Design the cover that rides on a slide's carriage and hides the place where its sealing strip is lifted. Take x and y from the carriage's middle and z from the machine bed.

It sits on a table 100 mm long and 109.5 mm wide, whose rest faces are at z 64, y ±42 to ±47. Outside these, two load pads, y ±47 to ±54.75, rise through the cover to z 68. The table's sides have M3 threads at x ±20, z 60.

Two felt pads, 5 mm thick and 80 mm wide, stand on edge at x ±67 and press the strip down at z 51.5. The cover must hold them upright. Fixed clamps up to z 53.15 pass underneath. At the worst overrun a wall comes to x −80.8.

It sees dust, adhesive drips and hands, but no load. The order is 400 a year for five years.

Over five years 2,000 covers share one mould, so this is an ABS moulding from a simple two-plate tool parted at the rim. The walls have 0.5° of draft. The four screw holes are drilled afterwards, which saves side cores.

The cover is 150 mm long, enough to enclose the felts, and 112.4 mm wide. Its rim is at z 53.5, so it passes the clamps with 0.35 mm. The roof is 2 mm thick and the end walls about 1.9 mm. The long skirts are about 1.3 mm, since they lie close against the table and are backed by it.

Two notches in the roof, 100.6 mm long and open at the sides, let the load pads through with 0.3 mm of play. The roof between them lies on the table's rest faces.

Each felt is glued between two ribs 5 mm high. The ribs are 1.2 mm thick, 60% of the roof, to limit sink marks outside. Outer top edges have a 2 mm radius.

The model, in CadQuery:

```python
"""Carriage cover. Here z = 0 is its rim, which lies 53.5 above the machine bed; x and y start at the carriage's middle."""

import math
import cadquery as cq

CLEAR = {2: 2.4, 3: 3.4, 4: 4.5, 5: 5.5}
EDGE_R = 2
TABLE_L = 100
TABLE_W = 109.5
PAD_IN = 47
HOOD_L, HOOD_W, HOOD_LOW, HOOD_TOP, HOOD_SCREW_X, HOOD_SCREW_Z = 150, 112.4, 53.5, 66, 20, 60
HOOD_T, HOOD_PLAY, WINDOW_PLAY, WINDOW_R, DRAFT, HOOD_IN_R = 2, 0.2, 0.3, 0.6, 0.5, 1
RIB_T = 1.2
RIB_H = 5
RIB_R = 0.6
FELT_X = 67
FELT_T = 5
FELT_W = 80
CEILING = HOOD_TOP - HOOD_T


def both(value):
    return (-value, value)


def grid(us, vs):
    return [(u, v) for u in us for v in vs]


HOOD_SCREWS = grid(both(HOOD_SCREW_X), [HOOD_SCREW_Z])


def hood_outside():
    return (
        cq.Workplane("XY")
        .rect(HOOD_L, HOOD_W)
        .extrude(HOOD_TOP - HOOD_LOW, taper=DRAFT)
        .edges("not <Z")
        .fillet(EDGE_R)
    )


def hood_room():
    """The room under the carriage cover: square where the table's sides pass, with a rib on each side of a presser."""
    high = CEILING - HOOD_LOW
    lean = high * math.tan(math.radians(DRAFT))
    width = TABLE_W + HOOD_PLAY + 2 * lean
    room = (
        cq.Workplane("XY")
        .rect(HOOD_L - 2 * HOOD_T + 2 * lean, width)
        .extrude(high, taper=DRAFT)
        .edges("not <Z")
        .fillet(HOOD_IN_R)
    )
    middle = (
        cq.Workplane("XY")
        .rect(TABLE_L + 2 * WINDOW_PLAY + 2 * lean, width)
        .extrude(high, taper=DRAFT)
    )
    ribs = (
        cq.Workplane("XY")
        .workplane(offset=high)
        .pushPoints([(x + beside, 0) for x, beside in grid(both(FELT_X), both((FELT_T + RIB_T) / 2))])
        .rect(RIB_T, FELT_W)
        .extrude(-RIB_H, taper=DRAFT)
    )
    room = room.union(middle).cut(ribs)
    ceiling = room.faces(">Z").val()
    return room.newObject([edge for root in ceiling.innerWires() for edge in root.Edges()]).fillet(RIB_R)


def hood_moulding():
    windows = (
        cq.Workplane("XY")
        .workplane(offset=CEILING - HOOD_LOW)
        .pushPoints(grid([0], both(HOOD_W / 2)))
        .rect(TABLE_L + 2 * WINDOW_PLAY, HOOD_W - 2 * (PAD_IN - WINDOW_PLAY))
        .extrude(HOOD_T)
        .edges("|Z")
        .fillet(WINDOW_R)
    )
    return hood_outside().cut(hood_room()).cut(windows)


screw_holes = (
    cq.Workplane("XZ")
    .pushPoints([(x, z - HOOD_LOW) for x, z in HOOD_SCREWS])
    .circle(CLEAR[3] / 2)
    .extrude(HOOD_W / 2, both=True)
)

result = hood_moulding().cut(screw_holes)
```
